- Ties a left and a right landing leg of a 47.5 kg drone together, and carries one end of a bar with the height radar.
- Datum: the middle of the part, y toward the legs.
- Leg axes at y = ±223. A connector on each leg offers a spigot, 14.8 mm across, from y = ±201 in to ±175.
- Each spigot has a 3.1 mm cross hole at y = ±188, tilted 7 degrees from level because the legs lean.
- The radar bar is pulled up under the middle by one M5 screw from below: 15 N in a hard landing.
- Landing at three times the weight spreads the legs with about 120 N.
- Mud, pesticide, hosing.
- 20,000 a year.

It is a tie first and a light beam second, so a length of tube does it: 6061, 18 x 1.5 mm, sawn to 402 mm, drilled and anodised. The 15 mm bore leaves 0.1 mm round each spigot for glue.

In a hard landing 120 N pulls on about 68 mm² beside the rivet holes, under 2 MPa. The radar bar's 15 N in the middle of the span gives 1.5 N m, around 8 MPa at the hole there. The wall is thicker than the loads ask, but it also has to grip a rivet nut and take knocks.

That rivet nut sits in a 7 mm hole in the underside, so the M5 screw finds a thread in a thin tube. At each end a 3.1 mm hole runs through both walls, tilted 7 degrees to meet the spigot's, and a rivet secures the glue.

The part in build123d (millimetres):

```python
"""Brace."""

import math
from collections import namedtuple
from functools import cache
from build123d import *

RAIL_IN = 132
RAIL_W = 25
RAIL_OUT = RAIL_IN + RAIL_W
GEAR_X, LEG_SPAN, LEG_TOP, LEG_RAKE, LEG_SPLAY = 6, 85, 524, 7, 12
LEG_D = 22
LEG_KNEE = 70
LEG_BEND = 66
BRACE_Z, BRACE_D, BRACE_WALL, BRACE_START, BRACE_RIVET = 190, 18, 1.5, 22, 13
RIVET_NUT_D = 7
Y = Vector(0, 1, 0)
Z = Vector(0, 0, 1)
CUT = Mode.SUBTRACT
SIDES = (-1, 1)


def sin(degrees):
    return math.sin(math.radians(degrees))


def cos(degrees):
    return math.cos(math.radians(degrees))


def tan(degrees):
    return math.tan(math.radians(degrees))


def facing(at, direction):
    """The place at a point whose z runs in a direction."""
    return Plane(Vector(at), z_dir=Vector(direction)).location


def outline(points, radius=0, plane=Plane.XY):
    """A sketch through corner points, rounded by one radius or by one for each corner."""
    radii = radius if isinstance(radius, list) else [radius] * len(points)
    corners, edges, ends = [Vector(*point) for point in points], [], []
    for before, corner, after, r in zip(corners[-1:] + corners, corners, corners[1:] + corners[:1], radii):
        back, on = (before - corner).normalized(), (after - corner).normalized()
        half = back.get_angle(on) / 2
        ends.append((corner + back * (r / tan(half)), corner + (back + on).normalized() * (r / sin(half) - r), corner + on * (r / tan(half))) if r else (corner,))
    for bend, following in zip(ends, ends[1:] + ends[:1]):
        edges += [Edge.make_three_point_arc(*bend)] if bend[1:] else []
        edges.append(Edge.make_line(bend[-1], following[0]))
    return Face(Wire(edges)).locate(plane.location)


def turned(points, radius=0):
    """A body of revolution about z from (r, z) corners."""
    with BuildPart() as body:
        revolve(outline(points, radius, Plane.XZ), Axis.Z)
    return body.part


Bore = namedtuple("Bore", "at along d depth tap thread", defaults=(0, 0))


def drilled(at, along, d, depth):
    return Bore(Vector(at), Vector(along), d, depth)


@cache
def drill_shape(d, depth, tap, thread):
    mouth = [(d / 2, thread), (tap / 2, thread), (tap / 2, -0.5)] if tap else [(d / 2, -0.5)]
    return turned([(0, -0.5), (0, depth), (d / 2, depth - 0.3 * d), *mouth])


def drill(holes):
    """Cuts holes into the piece that is being built; the depth is that of the drill's point."""
    add([facing(hole.at, hole.along) * drill_shape(*hole[2:]) for hole in holes], mode=CUT)


def leg_top(end, side):
    """On the rail's outer face: x outward, z down the leg's flattened end."""
    return Plane((GEAR_X + end * LEG_SPAN, side * RAIL_OUT, LEG_TOP), x_dir=Y * side, z_dir=(end * sin(LEG_RAKE), 0, -cos(LEG_RAKE))).location


SHIN = Pos(LEG_D / 2 + LEG_BEND * (1 - cos(LEG_SPLAY)), 0, LEG_KNEE + LEG_BEND * sin(LEG_SPLAY)) * Rot(0, LEG_SPLAY, 0)  # where a leg's bend ends


def down_leg(z):
    """How far below its bend a leg passes a height."""
    return ((leg_top(1, 1) * SHIN).position.Z - z) / (cos(LEG_RAKE) * cos(LEG_SPLAY))


def on_leg(end, side, z):
    """On a leg's axis at a height: z up the leg, x inboard."""
    return leg_top(end, side) * SHIN * Pos(0, 0, down_leg(z)) * Rot(0, 180, 0)


BRACE_Y = on_leg(1, 1, BRACE_Z).position.Y


def tube(d, wall, start, end, plane, holes):
    """A sawn and drilled length of round tube."""
    with BuildPart() as piece:
        with BuildSketch(plane.offset(start)):
            Circle(d / 2)
            Circle(d / 2 - wall, mode=CUT)
        extrude(amount=end - start)
        drill(holes)
    return piece.part


BRACE_HALF = BRACE_Y - BRACE_START
BRACE_HOLES = [drilled((0, 0, -BRACE_D / 2), Z, RIVET_NUT_D, 6)] + [
    drilled(Vector(cos(LEG_RAKE), 0, sin(LEG_RAKE)) * (BRACE_D / 2) + Y * side * (BRACE_HALF - BRACE_RIVET), (-cos(LEG_RAKE), 0, -sin(LEG_RAKE)), 3.1, 21) for side in SIDES]


@cache
def make_brace():
    return tube(BRACE_D, BRACE_WALL, -BRACE_HALF, BRACE_HALF, Plane.XZ, BRACE_HOLES)


result = make_brace()
```
